Design the stiff part inside a side handle of a cooking pot.

- Datum: pot axis and rim plane; the handle points along y.
- Pot wall: soft aluminium, 123 mm outside radius, easily dented.
- Two solid rivets hold it, 22° each side of y and 35 mm below the rim. Their shanks are 6 mm and swell to fill the hole when set.
- A rubber grip is moulded round the outer part: bar centred at y = 168, 9 mm below the rim, 19 mm wide and 12.5 mm thick, with side arms centred at x = ±47.2 and the two outer corners cut off 6 mm at 45°. It starts at y = 135.5; its mould must shut on a flat, bare stretch of this part. The grip must not slide or turn.
- Load: 100 N upward at the bar's middle, no lasting bend.
- Heat from the wall should reach the hand slowly. Oven 200 °C, dishwasher.
- 200,000 a year.

Stainless 304 suits the heat, the dishwasher and the load: it conducts about 16 W/m·K and yields at about 205 MPa, or 145 at 200 °C. A compound die blanks and pierces a flat U from 3 mm strip; a form die turns down the legs and cups them.

Each leg is 15 mm wide. It carries 50 N on a 53 mm lever, which gives about 120 MPa; 2 mm strip would give 265. The legs are cupped to 123 mm radius, so they press on the soft wall over their whole width instead of on a line.

The bend is 7 mm inside, over twice the thickness, and ends before the grip starts, so the mould closes on flat strip. The 6.2 mm rivet holes are centred 11 mm above the legs' curved ends.

Arms and bar are 13.9 mm wide, which leaves 2.5 mm of rubber at each side. Two 4.8 mm holes near the bar's ends let the rubber through and key the grip.

CAD program (CadQuery, mm):

```python
"""Pot handle core. The origin is on the pot's axis, 9 mm below the rim plane, at the middle of the flat strip; z is up."""

from math import cos, pi, radians, sin, tan
import cadquery as cq

BORE = 240  # the 24 cm cookware size
WALL = 3  # the pot's soft wall, which carries the handles
POT_R = BORE / 2 + WALL
POT_H = 133
CORE_T = 3
CORE_CORNER_R = 3
KEY_D, KEY_X = 4.8, 38  # holes that key the grip, near the bar's ends where it bends least
POT_CORE_Z = POT_H - 9
POT_RIVET_Z = POT_H - 35
LEG_ANGLE = 22  # each side of the handle's middle
LEG_W = 15
LEG_TAIL = 11  # from the rivet to the end
LEG_END_R, LEG_CORNER_R = 20, 1
LEG_BEND_R = 7
LEG_FACE_R = POT_R + CORE_T  # the legs are cupped, and lie on the wall over their whole width
ARM_X = LEG_FACE_R * sin(radians(LEG_ANGLE))
ARM_W = LEG_W * cos(radians(LEG_ANGLE))
TAB_END = 72  # from the pot's axis
GRIP_REACH = 177.5  # from the pot's axis
GRIP_W = 19
GRIP_CORNER = 6  # cut off at 45 degrees
BAR_Y = GRIP_REACH - GRIP_W / 2
POT_RIVET_HOLE = 6.2
KEY_SPOTS = [(x, BAR_Y) for x in (-KEY_X, KEY_X)]


def leg_point(across, along):
    """A point of the right leg in plan, from its centre line and from the pot's axis."""
    angle = radians(LEG_ANGLE)
    return (along * sin(angle) + across * cos(angle), along * cos(angle) - across * sin(angle))


def u_corners():
    """The right half of the U on the handle's centre line, from the bar's front round to its back."""
    half = ARM_W / 2
    cut = GRIP_CORNER - (GRIP_W / 2 - half) * (1 - tan(pi / 8))
    return [
        (ARM_X + half - cut, BAR_Y + half),
        (ARM_X + half, BAR_Y + half - cut),
        leg_point(LEG_W / 2, LEG_FACE_R),  # the arms turn square to the wall where they meet it
        leg_point(LEG_W / 2, TAB_END),
        leg_point(-LEG_W / 2, TAB_END),
        leg_point(-LEG_W / 2, LEG_FACE_R),
        (ARM_X - half, BAR_Y - half),
    ]


def collar():
    """The flanged ring round the pot, of which a pot core is a part."""
    outer_r = LEG_BEND_R + CORE_T
    return (
        cq.Workplane("XZ")
        .moveTo(LEG_FACE_R, -POT_H / 3)
        .lineTo(LEG_FACE_R, -CORE_T / 2 - LEG_BEND_R)
        .tangentArcPoint((LEG_BEND_R, LEG_BEND_R))
        .lineTo(BORE, -CORE_T / 2)
        .lineTo(BORE, CORE_T / 2)
        .lineTo(POT_R + outer_r, CORE_T / 2)
        .tangentArcPoint((-outer_r, -outer_r))
        .lineTo(POT_R, -POT_H / 3)
        .close()
        .revolve(360, (0, 0, 0), (0, 1, 0))
    )


end_z = POT_RIVET_Z - POT_CORE_Z - LEG_TAIL
leg_x = (POT_R + CORE_T / 2) * sin(radians(LEG_ANGLE))

right = u_corners()
plan = (
    cq.Workplane("XY")
    .polyline([(-x, y) for x, y in right] + right[::-1])
    .close()
    .extrude(POT_H, both=True)
    .edges("|Z")
    .filter(lambda edge: edge.Center().y > BAR_Y - ARM_W)
    .fillet(CORE_CORNER_R)
)
keys = cq.Workplane("XY").pushPoints(KEY_SPOTS).circle(KEY_D / 2).extrude(POT_H, both=True)

# the legs' rounded ends
ends = (
    cq.Workplane("XZ")
    .rect(BORE, 2 * (LEG_BEND_R + CORE_T))
    .extrude(-BORE)
    .pushPoints([(-leg_x, end_z + LEG_END_R), (leg_x, end_z + LEG_END_R)])
    .circle(LEG_END_R)
    .extrude(-BORE)
)

core = (
    plan.cut(keys)
    .intersect(collar())
    .intersect(ends)
    .edges()
    .filter(lambda edge: edge.Center().z < end_z + CORE_T and edge.Length() < 2 * CORE_T)
    .fillet(LEG_CORNER_R)
)

rivet_hole = (
    cq.Workplane("XZ", origin=(0, BORE / 2, POT_RIVET_Z - POT_CORE_Z))
    .circle(POT_RIVET_HOLE / 2)
    .extrude(-2 * (WALL + CORE_T))
)
for leg in (-LEG_ANGLE, LEG_ANGLE):
    core = core.cut(rivet_hole.rotate((0, 0, 0), (0, 0, 1), leg))

result = core
```
